The centre pin of a servo's gear train is fixed at its lower end. Its upper end needs a firm seat in a moulded plastic deck.

Take the deck's underside as datum. The deck has a blind round seat, 3.5 mm across and 1.5 mm deep. The pin is 2 m6, with its end rounded by 0.16 mm, and reaches 0.9 mm into the deck; its length may vary by 0.5 mm either way. The deck is lowered over the pin during assembly.

A gear turns on the pin at 2,700 rpm, and its end face, 2.75 mm across, lies 0.4 mm below the deck. It must not rise far, because its wheel is only 0.6 mm below the plastic. At stall the pin pushes sideways with up to 55 N. The place is greased and gets hot. Yearly need: 1,500.

Hot plastic would give way under the pin and wear under the gear, so both bear on brass C360, turned on the bar.

The shank is 1.3 mm long and 3.53 mm across, pressed 0.03 into the deck, with a knurl to hold it. A flange 4.6 mm across and 0.3 mm thick seats on the deck and sets the depth. It is also the gear's thrust face and leaves 0.1 mm of play, so the wheel stays off the plastic. A shank just as long as the seat is deep could, with 0.1 mm of error in either, touch bottom first, hold the flange off the deck and use up that play. At 1.3 mm it ends 0.2 mm short of the bottom, enough for 0.1 mm of error in both; the usual pin reaches only 0.9 mm into the deck, so it bears on as much as in a full-length shank.

The bore is reamed to 2.02 right through. With the flange, the pin enters 1.2 mm; less the 0.2 mm lead-in and the pin's rounded end, about 0.8 mm bears. That gives 55 / (2 x 0.84), or 33 MPa. The shortest pin still bears on 0.3 mm, and the longest stops 0.1 mm before the seat's end. The lead-in helps the deck find the pin.

The model, in CadQuery:

```python
"""Deck bush, drawn upside down: z = 0 is the flange's seat on the deck's underside, and the shank, which points up into the deck, runs to -z. The shank's knurl is drawn plain"""

import cadquery as cq

LEAD_IN = 0.3
SMALL_LEAD_IN = 0.2
PIN_BORE = 2.02
BUSH_D, BUSH_L, BUSH_FLANGE_D, BUSH_FLANGE_T, BUSH_PRESS = 3.5, 1.3, 4.6, 0.3, 0.03  # the shank ends 0.2 short of the seat's bottom, so that the flange seats first

flange = cq.Workplane("XY").circle(BUSH_FLANGE_D / 2).extrude(BUSH_FLANGE_T)
shank = (
    cq.Workplane("XY")
    .circle((BUSH_D + BUSH_PRESS) / 2)
    .extrude(-BUSH_L)
    .faces("<Z")
    .edges()
    .chamfer(LEAD_IN / 2)
)

bush = (
    flange.union(shank)
    .faces(">Z")
    .workplane()
    .hole(PIN_BORE)
    .faces(">Z")
    .edges(cq.selectors.RadiusNthSelector(0))
    .chamfer(SMALL_LEAD_IN)
)

result = bush
```
